We need the lower pin of a leg's universal joint, 180 a year. From the joint's centre, the base's ears end at 80 mm each way, and each ear holds a needle bearing of 30 mm bore from 43 to 65 mm and a lip seal outside it. Between the ears sits a block, 40.4 mm to each side, with a 30 mm bore. A second pin of 20 mm crosses the block at the centre, at right angles, and is fitted afterwards. The leg puts up to 11.5 kN into the block, and the joint swings up to 63 degrees each way. This pin goes in from one side and must turn with the block and not creep out. Beyond the ears, stay within 24 mm of the axis and 10 mm of length, because the leg's foot swings past.

The needles roll directly on this pin, so its surface must be hard and true: 16MnCr5, turned, case-hardened and ground to 29.97 mm.

Strength is not the limit. Each bearing takes half of 11.5 kN, 13.6 mm outside the block's face, which bends the pin to about 30 MPa.

A 42 × 8 mm head stops it at one ear, with 0.3 mm of float. Nothing is needed at the other end, because the crossing pin passes through a 20.5 mm hole in the middle and locks this one against turning and sliding. The hole is half a millimetre larger than that pin, so the leg's load goes through the block and not through the hole. The weakened middle also lies inside the block.

A groove 0.5 mm deep under the head lets the grinding wheel run out, and the tip is chamfered to enter the bearings and seals. Sharp rims on the hole could cut the lip of the first seal as the hole passes through it, so both rims have a rounding of 1 mm, polished after grinding.

The part in CadQuery (millimetres):

```python
"""Main pin."""

import cadquery as cq

PAD_W = 160
MAIN_NEEDLE = (30, 37, 22)
PIN_PLAY, PIN_FLOAT, PIN_RELIEF = 0.03, 0.3, (2.5, 0.5)
MAIN_HEAD = (42, 8)
MAIN_PIN_HOLE, HOLE_RIM_R = 20.5, 1
MAIN_PIN_MIDDLE = PAD_W / 2 + PIN_FLOAT


def pin(d, length, head):
    """A headed pin, drawn from its tip: the head lies under z = 0.

    With a rounded relief under the head, where the grinding wheel runs out."""
    r, (head_d, head_t) = (d - PIN_PLAY) / 2, head
    relief, depth = PIN_RELIEF
    return (
        cq.Workplane("XZ")
        .moveTo(0, length)
        .lineTo(r - 1, length)
        .lineTo(r, length - 1)
        .lineTo(r, relief)
        .lineTo(r - depth, relief - 2 * depth)
        .lineTo(r - depth, depth)
        .tangentArcPoint((r, 0), relative=False)
        .lineTo(head_d / 2, 0)
        .lineTo(head_d / 2, 1 - head_t)
        .lineTo(head_d / 2 - 1, -head_t)
        .lineTo(0, -head_t)
        .close()
        .revolve(360, (0, 0), (0, 1))
    )


# the crossing pin passes here, at the joint's centre, and locks it
hole = cq.Workplane("XZ", origin=(0, 0, MAIN_PIN_MIDDLE)).cylinder(MAIN_HEAD[0], MAIN_PIN_HOLE / 2)

result = (
    pin(MAIN_NEEDLE[0], PAD_W + PIN_FLOAT, MAIN_HEAD)
    .cut(hole)
    .edges("%BSPLINE")
    .fillet(HOLE_RIM_R)  # the hole's two rims, polished after grinding to spare the seal's lip
)
```
